Background: the welded frame of a 200 kg robot truck needs a wall across it, between its two lengthwise rails and the two bridges that carry the rear castors. Datum: the centreline and the top of the 5 mm base plate.

Requirements:
- Rails, 5 thick and 80 high, meet the front face with inner faces at 149 each side.
- Castor bridges meet the rear face. They are U-shaped, open downward, of 5 mm steel, 154 wide and 90 high, centred at 165 each side.
- The base plate offers two slots, 30.2 x 5.2, centred at 60 each side.
- Each castor pushes up with as much as 700 N, 75 behind the rear face.
- The robot has a mass limit, so spare metal should go.
- It is used indoors and coated with the frame.
- Yearly need: 200.

Everything here is welded to steel, so I use laser-cut 5 mm S235. The outline follows the bridges: 484 wide and 90 high, so their outer walls and tops end flush with it. Two tenons of 30 x 4.5 set it in the base plate for welding.

The middle of the plate does little, so I cut three windows, one of 130 x 44 and two of 50 x 44, and save about 0.38 kg. They lie between the weld lines. The middle one ends at 65, short of the bridge wall at 88. The outer ones run from 171 to 221, between the rail at 154 and the outer bridge wall at 237.

At an outer window 46 mm of height remains. If a castor's whole 700 N passed through it as shear, that would be 3 MPa. The corners have a 12 mm radius.

The model, in CadQuery:

```python
"""Rear cross member, lying on its rear face: x runs across the robot, and y up from the top of the base plate."""

import cadquery as cq

SIDES = (1, -1)


def mirrored(points):
    return [(s * x, y) for s in SIDES for x, y in points]


CLEARANCE = 25
FRAME_T = 5
FLOOR = CLEARANCE + FRAME_T
LEVEL = 120  # top of the castor bridges, above the ground
TENON_L = 30
TENON_H = 4.5
CROSS_TENONS = (-60, 60)
BRIDGE_W = 154
REAR_WINDOWS = [(130, 44, 12, [(0, 48)]), (50, 44, 12, mirrored([(196, 44)]))]
CASTOR_X = 165


def windows(w, h, r, points):
    return cq.Workplane("XY").pushPoints(points).rect(w, h).extrude(FRAME_T).edges("|Z").fillet(r)


def tenons(places):
    return (
        cq.Workplane("XY")
        .pushPoints([(u, -TENON_H / 2) for u in places])
        .rect(TENON_L, TENON_H)
        .extrude(FRAME_T)
    )


member = (
    cq.Workplane("XY")
    .box(2 * CASTOR_X + BRIDGE_W, LEVEL - FLOOR, FRAME_T, centered=(True, False, False))
    .union(tenons(CROSS_TENONS))
)
for opening in REAR_WINDOWS:
    member = member.cut(windows(*opening))

result = member
```
